- Holds a small gearmotor and a slip ring behind the roll gear of a crawler's camera head.
- Datum: the roll axis, and the plane of two post shoulders; plus is forward, toward the gear. Posts at 24.5 mm either side and 9 mm up, with 4.5 mm spigots, 1.8 mm long, and M2.5 x 25 cap screws with 4.5 mm heads from behind. They set the gears' centres.
- Motor: 15 mm diameter, axis 22.75 mm up, front face at +3.5. Boss 5 mm; two M2 holes 11 mm apart, level.
- Slip ring: 12.4 mm body on the roll axis, put in from behind; flange holes 18 mm apart, level, for M2 screws that thread into the plate.
- Ahead: spindle end of 20 mm diameter at +1.5, its circlip of 23.5 mm at +2.8, clutch plate of 32 mm at +4, gear of 38 mm at +6.5, pinion at +6.
- Housing: ±28.5 mm wide up to 18 mm above the axis, then ±18 mm up to 31.5 mm, with 10 mm top corners. Behind the post screws its wall is at -5 mm.
- Load: 0.25 N m of motor torque.
- A Hall switch and three small plugs are glued to the front.
- 200 a year.

The motor's face must sit 3.5 mm ahead of the posts, while the clutch needs the space below it. One flat plate can't do both, so I mill a stepped piece from 6061.

The base is 2 mm thick and 56 mm wide, with 4.5 mm holes on the spigots and a 12.6 mm hole for the slip ring. Its wings give the plugs a place. Above the clutch it rises into a saddle, 22 mm wide, that starts 17 mm above the axis and so misses the clutch plate by 1 mm.

The saddle is hollowed from behind by a 15.4 mm slot, open at the top, which takes the gearhead. A 2 mm web is left in front, with the 5 mm hole for the motor's boss. Its face lies at +5.5, 0.5 mm behind the pinion, so the two M2 screws are countersunk flush.

Milling both levels in one piece keeps motor and post holes true to each other.

The brief's cap screws can't hold the plate: their 4.5 mm heads are no wider than its 4.5 mm holes, and clamp only the spigots. I therefore ask the head's designer for M2.5 x 25 pan heads in their place, each on a washer 6 mm wide and 0.5 mm thick, which bears on 0.75 mm of plate all round the hole. With heads 2.1 mm high they reach back to -4.6 mm, 0.4 mm clear of the housing; a cap screw on that washer would touch it.

CAD program (CadQuery, mm):

```python
"""Roll motor plate. Its saddle holds the gearhead's face close behind the pinion.

The roll axis is z, plus forward, and y is up. z = 0 is the back of the base; the post shoulders, the brief's datum, are at z = 2.
"""

import cadquery as cq

SIDES = (1, -1)  # left, right
ROLL_M = 0.5
ROLL_Z = 74
ROLL_PINION_Z = 17
ROLL_CENTRES = ROLL_M * (ROLL_Z + ROLL_PINION_Z) / 2
ROLL_PLATE_X, ROLL_PLATE_T, ROLL_POSTS = -27.5, 2, [(s * 24.5, 9) for s in SIDES]
POST_SPIGOT = 4.5
ROLL_MOTOR_D = 15
ROLL_MOTOR_HOLES = 11
SLIP_RING_D = 12.4
SLIP_RING_HOLES = 18
ROLL_MOTOR_X = -24
ROLL_SADDLE = (11, 17, 28)
ROLL_MOTOR_PILOT = 5
CLEARANCE = {1.6: 1.8, 2: 2.4, 2.5: 2.9, 3: 3.4, 4: 4.5}
COUNTERSINK = {2: 4.48, 3: 6.72, 4: 8.96}  # ISO 10642

ROLL_MOTOR_SCREWS = [(s * ROLL_MOTOR_HOLES / 2, ROLL_CENTRES) for s in SIDES]
SLIP_RING_SCREWS = [(s * SLIP_RING_HOLES / 2, 0) for s in SIDES]
SADDLE_SEAT = ROLL_MOTOR_X - ROLL_PLATE_X + ROLL_PLATE_T
SADDLE_TOP = SADDLE_SEAT + ROLL_PLATE_T

half, bottom, top = ROLL_SADDLE
edge = [(28, -11), (28, 13), (half, bottom + 1), (half, top)]
plate = (
    cq.Workplane("XY")
    .polyline(edge + [(-x, y) for x, y in edge[::-1]])
    .close()
    .extrude(ROLL_PLATE_T)
    .edges("|Z")
    .fillet(4.2)
    .faces(">Z")
    .workplane(origin=(0, 0, 0))
    .hole(SLIP_RING_D + 0.2)
    .pushPoints(ROLL_POSTS)
    .hole(POST_SPIGOT)  # as wide as a cap screw's head, so the plate needs pan heads on 6 mm washers
    .pushPoints(SLIP_RING_SCREWS)
    .hole(2)
)

saddle = (
    cq.Workplane("XY")
    .center(0, (bottom + top) / 2)
    .rect(2 * half, top - bottom)
    .extrude(SADDLE_TOP)
    .edges("|Z and >Y")
    .fillet(4.2)
)

motor = (
    cq.Workplane("XY")
    .center(0, ROLL_CENTRES + ROLL_MOTOR_D / 2)
    .slot2D(2 * ROLL_MOTOR_D + 0.4, ROLL_MOTOR_D + 0.4, 90)
    .extrude(SADDLE_SEAT)
)

result = (
    plate.union(saddle)
    .cut(motor)
    .faces(">Z")
    .workplane(origin=(0, 0, 0))
    .pushPoints([(0, ROLL_CENTRES)])
    .hole(ROLL_MOTOR_PILOT)
    .pushPoints(ROLL_MOTOR_SCREWS)
    .cskHole(CLEARANCE[2], COUNTERSINK[2], 90)
)
```
